A back-support exoskeleton pushes on the wearer's chest through a rigid frame on each side. This pad lines the left frame. Positions are outward and upward from the chest buckle.

- The frame's rear rim lies on a sphere of 316 mm radius, hollow toward the wearer. It spans about 5 to 200 mm outward and -113 to 172 mm upward.
- Three M4 screw bosses, 9 mm wide, at (25, -35), (126, -83) and (175, 155), end 3 mm below the rim. Screws clamp through flanged bushes: 6 mm body, 3 mm long, with a 10 mm flange.
- Two strap anchors, 47 x 11 mm, at (150, 143), falling outward at 44°, and (150, -5), upright. Their 25 mm straps come out toward the wearer.
- A rod socket stands out rearward beyond 143 mm outward, below -65 mm.
- The pad spreads 50 N, and nothing hard may lie within 7 mm of its face.
- It meets sweat and daily wear; 800 a year.

The pad has to follow a sphere and swallow screw heads, so flat-cut foam won't do. Cloth-faced foam is pressed in a hot mould, with 0.6° of draft.

It is 12 mm thick between spheres of 316 and 304 mm, and its front edge is rounded by 5 mm. At each screw a 15 mm boss reaches down to the frame's boss. A 3 mm web of foam lies under the bush's flange, so the screw clamps the bush and not the foam. Flange and head end about 6 mm above the frame's boss. At the outermost screw, where the sphere is steepest, the flange's edge still lies 7.6 mm under the pad's face.

A slot of 49.5 x 13.5 mm over each strap anchor lets the strap and its screws through, so no strap pulls on the foam. The outline runs past most of the frame's edge, and is cut back at the lower outer corner to clear the rod socket.

The model, in build123d:

```python
"""Left chest pad."""

import math
from functools import cache
from build123d import *

CHEST_R, CHEST_BACK = 330, 234
FRAME_DEPTH = 14
FRAME_TO = -100
BOSS_D = 9
STRAP_BARS = [(150, 143, -44), (150, -5, 90)]  # x, z, angle: the shoulder and side straps loop round bars that are screwed into the frame
STRAP_BAR_EYE = 11
STRAP_BAR_PITCH = 36
STRAP_BAR_SUNK = 5
PAD_SCREWS, PAD_SCREW_SUNK = [(25, -35), (126, -83), (175, 155)], 3  # their heads lie 8 or more under the pad's face
CHEST_PAD_T, CHEST_PAD_EDGE, CHEST_PAD_WEB = 12, 5, 3
PAD_BUSH_D, PAD_BUSH_FLANGE, PAD_BOSS_D = 6, 10, 15  # the pad screws clamp through flanged bushes
CHEST_PAD_OUTLINE = [(1, -68, 30), (45, -93, 150), (138, -129, 10), (141, -62, 8), (168, -60, 10), (174, 20, 400), (180, 130, 60), (214, 178, 9),
                     (150, 176, 60), (108, 160, 20), (84, 104, 100), (52, 56, 80), (1, 26, 24)]
BACKWARD = Rot(-90, 0, 0)
ON_Z0 = (Align.CENTER, Align.CENTER, Align.MIN)
UNDER_Z0 = (Align.CENTER, Align.CENTER, Align.MAX)


def sin(angle):
    return math.sin(math.radians(angle))


def cos(angle):
    return math.cos(math.radians(angle))


def outline(corners):
    """A flat face through corners (x, y, radius), each rounded by its radius."""
    points, turns = [Vector(x, y) for x, y, _ in corners], []
    for k, (*_, radius) in enumerate(corners):
        corner = points[k]
        back, ahead = (points[k - 1] - corner).normalized(), (points[(k + 1) % len(points)] - corner).normalized()
        half = back.get_angle(ahead) / 2
        reach = radius * cos(half) / sin(half)
        turns.append((corner + back * reach, corner + (back + ahead).normalized() * (radius / sin(half) - radius), corner + ahead * reach))
    edges = []
    for (start, middle, end), following in zip(turns, turns[1:] + turns[:1]):
        if (end - start).length > 1e-6:
            edges.append(Edge.make_three_point_arc(start, middle, end))
        if (following[0] - end).length > 1e-6:
            edges.append(Edge.make_line(end, following[0]))
    face = Face(Wire(edges))
    return face if face.normal_at().Z > 0 else -face


def turned(profile):
    """A solid of revolution about z, through points (diameter, z)."""
    with BuildPart() as part:
        with BuildSketch(Plane.XZ):
            add(outline([(d / 2, z, 0) for d, z in profile]))
        revolve(axis=Axis.Z)
    return part.part


def chest_ball(radius):
    return Solid.make_sphere(radius).moved(Pos(0, CHEST_BACK, 0))


def chest_y(x, z, radius):
    """Where the vest's sphere of that radius lies in front of (x, z)."""
    return CHEST_BACK - math.sqrt(radius ** 2 - x ** 2 - z ** 2)


def on_ball(part, radius):
    """The edges of a part that lie on the vest's sphere."""
    return [edge for edge in part.edges() if all(abs((edge @ t - Vector(0, CHEST_BACK, 0)).length - radius) < 0.01 for t in (0, 0.3, 0.6, 1))]


RIM_R = CHEST_R - FRAME_DEPTH
PAD_BOSSES = [(x, chest_y(x, z, RIM_R) - PAD_SCREW_SUNK, z) for x, z in PAD_SCREWS]
BAR_SEATS = [Pos(x, chest_y(x, z, RIM_R) - STRAP_BAR_SUNK, z) * BACKWARD * Rot(0, 0, -angle) for x, z, angle in STRAP_BARS]


@cache
def chest_pad_body():
    """The chest pad's outer form, solid to the rear."""
    with BuildPart() as body:
        with BuildSketch(Plane.XZ.offset(FRAME_TO)):
            add(outline(CHEST_PAD_OUTLINE))
        extrude(amount=-2 * FRAME_TO, taper=0.6)
        add(chest_ball(RIM_R), mode=Mode.INTERSECT)
        fillet(on_ball(body, RIM_R), CHEST_PAD_EDGE)
    return body.part


def bush_seats():
    """The holes and wells of the pad screws' bushes."""
    well = PAD_BUSH_FLANGE + 0.6
    return [Pos(boss) * BACKWARD * turned([(0, 0), (PAD_BUSH_D + 0.2, 0), (PAD_BUSH_D + 0.2, CHEST_PAD_WEB), (well, CHEST_PAD_WEB), (well + 1, 35), (0, 35)]) for boss in PAD_BOSSES]


@cache
def chest_pad_front():
    """The pad's body with what its front carries: a boss and a seat at each screw, and a slot over each strap bar."""
    with BuildPart() as front:
        add(chest_pad_body())
        with Locations(*[Pos(boss) * BACKWARD for boss in PAD_BOSSES]):
            Cone(PAD_BOSS_D / 2, PAD_BOSS_D / 2 + 0.2, 15, align=ON_Z0)
            Cone(BOSS_D / 2 + 0.7, BOSS_D / 2 + 0.5, 15, align=UNDER_Z0, mode=Mode.SUBTRACT)
        for seat in BAR_SEATS:
            with BuildSketch(Plane(seat).offset(-5)):
                SlotOverall(STRAP_BAR_PITCH + STRAP_BAR_EYE + 2.5, STRAP_BAR_EYE + 2.5)
            extrude(amount=45, taper=0.6, mode=Mode.SUBTRACT)
    return front.part


@cache
def make_left_chest_pad():
    """Foam, pressed together with its facing cloth; no strap pulls on it."""
    with BuildPart() as part:
        add(chest_pad_front())
        add(chest_ball(RIM_R - CHEST_PAD_T), mode=Mode.SUBTRACT)
        add(bush_seats(), mode=Mode.SUBTRACT)
    return part.part


result = make_left_chest_pad()
```
